- Hinge bracket that ties a driven wheel's swing arm to a robot's floor plate. Each robot has one on the left and one on the right: 80 a year.
- The arm's boss is 22 in diameter and 36 long over its bush flanges. The arm leaves it rearward and swings 5.9° each way.
- Pivot: a shoulder screw 10 x 50 with 13 mm of M8 thread, entered from the robot's middle. Its axis is 12 above the floor plate.
- Floor plate holes form a rectangle centred under the boss, 50 along the pivot by 24 across. M6 screws come up through one diagonal, outer rear and inner front, 4 mm pins through the other. The right side mirrors the left.
- A tyre turns 23 behind the pivot axis.
- Load at the pivot: 110 N along the floor, 150 N down.
- Dry, dusty halls.

The loads are small; what counts is that the pivot stays parallel to the plate and square to the robot's travel. I mill the bracket from a 36 x 64 x 24 mm block of 6061-T6.

A height of 24 puts the pivot at mid-height. The block is then the same above and below, and its screw and pin holes go right through. Turned over, it fits the other side, so one part serves both.

The outer cheek is 14 thick and holds the 13 mm thread. The inner one has the 10 mm bore for the screw's shoulder. The gap of 36.2 leaves the bushes 0.2 of play.

A 5 mm web joins the cheeks at the front, 2 mm clear of the boss, and the back stays open for the arm. Inner corners of R4 suit an ordinary end mill. The back face is 18 from the pivot, 5 short of the tyre.

The part in CadQuery (millimetres):

```python
"""Clevis. Its origin lies on the pivot, in the outer cheek's back. Turned over, it serves the other side.

z runs along the pivot to the robot's middle, x to the rear. The floor plate lies at y = -12 on one side of the robot, at y = 12 on the other.
"""

import cadquery as cq

FLOOR_GAP = 29
TRAY_T = 4
PIVOT_Z = 45
BOSS_L = 34
PIVOT_D = 10
PIVOT_L = 50
BUSH_FLANGE = 1
CLEVIS_W, CLEVIS_CHEEK, CLEVIS_WEB, CLEVIS_R, CLEVIS_PITCH = 36, 14, 5, 4, 24
DOWEL_PRESS = 3.98
LEAD_IN = 0.5
TRAY_TOP = FLOOR_GAP + TRAY_T
CLEVIS_GAP = BOSS_L + 2 * BUSH_FLANGE + 0.2
CLEVIS_L = CLEVIS_CHEEK + PIVOT_L
CLEVIS_H = 2 * (PIVOT_Z - TRAY_TOP)
CLEVIS_SCREWS = [(CLEVIS_PITCH / 2, CLEVIS_CHEEK / 2), (-CLEVIS_PITCH / 2, CLEVIS_L - CLEVIS_CHEEK / 2)]  # behind the pivot, along it
CLEVIS_DOWELS = [(-x, z) for x, z in CLEVIS_SCREWS]


def clevis_outline(r=CLEVIS_R):
    """Seen from above: two cheeks and the web before the boss."""
    x, web = CLEVIS_W / 2, CLEVIS_WEB - CLEVIS_W / 2
    low, high = CLEVIS_CHEEK, CLEVIS_CHEEK + CLEVIS_GAP
    return (
        cq.Workplane("XZ")
        .moveTo(-x, 0)
        .lineTo(x, 0)
        .lineTo(x, low)
        .lineTo(web + r, low)
        .tangentArcPoint((-r, r))
        .lineTo(web, high - r)
        .tangentArcPoint((r, r))
        .lineTo(x, high)
        .lineTo(x, CLEVIS_L)
        .lineTo(-x, CLEVIS_L)
        .close()
    )


clevis = (
    clevis_outline()
    .extrude(CLEVIS_H / 2, both=True)
    .faces(">Z")
    .workplane(origin=(0, 0, 0))
    .hole(8)
    .faces(">Z")
    .workplane(origin=(0, 0, 0))
    .cskHole(PIVOT_D, PIVOT_D + 2 * LEAD_IN, 90, depth=CLEVIS_L / 2)
    .copyWorkplane(cq.Workplane("XZ", origin=(0, -CLEVIS_H / 2, 0)))
    .pushPoints(CLEVIS_SCREWS)
    .hole(6)
    .pushPoints(CLEVIS_DOWELS)
    .hole(DOWEL_PRESS)
)

result = clevis
```
